This is the fixed part of a folding drone arm, between the body and the hinge. Positions are along the arm from the craft's centre.

- Two clamps with 40 mm bores, each 10 mm wide, hold it at 108 and 160 mm.
- A screw tip, 3 mm across, comes from straight above at 108 mm to set its angle.
- It starts at 98 mm, where a rubber bung closes it.
- Outboard, a hinge socket with a 40.2 mm bore begins at 276 mm. A flange in it stops the tube at 317.5 mm. The socket has 3.3 mm rivet holes at 284 mm, at 20°, 90° and 160° from level.
- Cables coil inside, up to 37 mm across.
- The rotor lifts with up to 132 N at 650 mm.
- Water entering at the open hinge must run out.
- 1,200 a year.

The clamps fix the outside at 40 mm and the cable coils need 37 mm inside, so the wall can be at most 1.5 mm. I take 1 mm.

The worst bending is at the outer clamp's face, at 165 mm: 132 N x 0.485 m = 64 N m. A 40 x 1 mm tube has a section modulus of 1,165 mm³, which gives 55 MPa, far below the yield of 6061-T6. Carbon would save some 30 g here at a much higher price.

The piece is stock tube, sawn to 219.5 mm, drilled in a jig and anodised. One 3.3 mm hole on top takes the locating screw, and three more match the socket's rivets.

A 3 mm drain hole lies underneath at 266 mm, 8.5 mm clear of the socket. The stress there is 43 MPa, or about 130 MPa at the hole's edge, which is still acceptable.

The model, in CadQuery:

```python
"""Inner tube."""

import math
import cadquery as cq

FOLD_R = 335
WEEP = 3  # drain holes
CLAMP_R = (108, 160)
ARM_D, ARM_WALL = 40, 1
ARM_ROOT = 98
RIVET_HOLE, RIVET_ANGLES = 3.3, (160, 90, 20)  # round the tube, from level
HINGE_L, HINGE_SEAT = 59, 16
HINGE_RIVET = 51
GUIDE_FLANGE = 1.5


def sin(angle):
    return math.sin(math.radians(angle))


def cos(angle):
    return math.cos(math.radians(angle))


def polar(r, angle):
    return (r * cos(angle), r * sin(angle))


def drill(x, angle, d):
    """A cutter from the tube's axis out through the wall on one side."""
    plane = cq.Plane(origin=(x, 0, 0), xDir=(1, 0, 0), normal=(0, *polar(1, angle)))
    return cq.Workplane(plane).circle(d / 2).extrude(ARM_D)


INNER_TUBE = (ARM_ROOT, FOLD_R - HINGE_SEAT - GUIDE_FLANGE)
INNER_HOLES = [(CLAMP_R[0], 90), *[(FOLD_R - HINGE_RIVET, angle) for angle in RIVET_ANGLES]]
INNER_WEEP = (FOLD_R - HINGE_L - 10, -90)  # lets out what gets in at the open fold

start, end = INNER_TUBE
inner = (
    cq.Workplane("YZ")
    .workplane(offset=start)
    .circle(ARM_D / 2)
    .circle(ARM_D / 2 - ARM_WALL)
    .extrude(end - start)
)
for x, angle in INNER_HOLES:
    inner = inner.cut(drill(x, angle, RIVET_HOLE))
inner = inner.cut(drill(*INNER_WEEP, WEEP))

result = inner
```
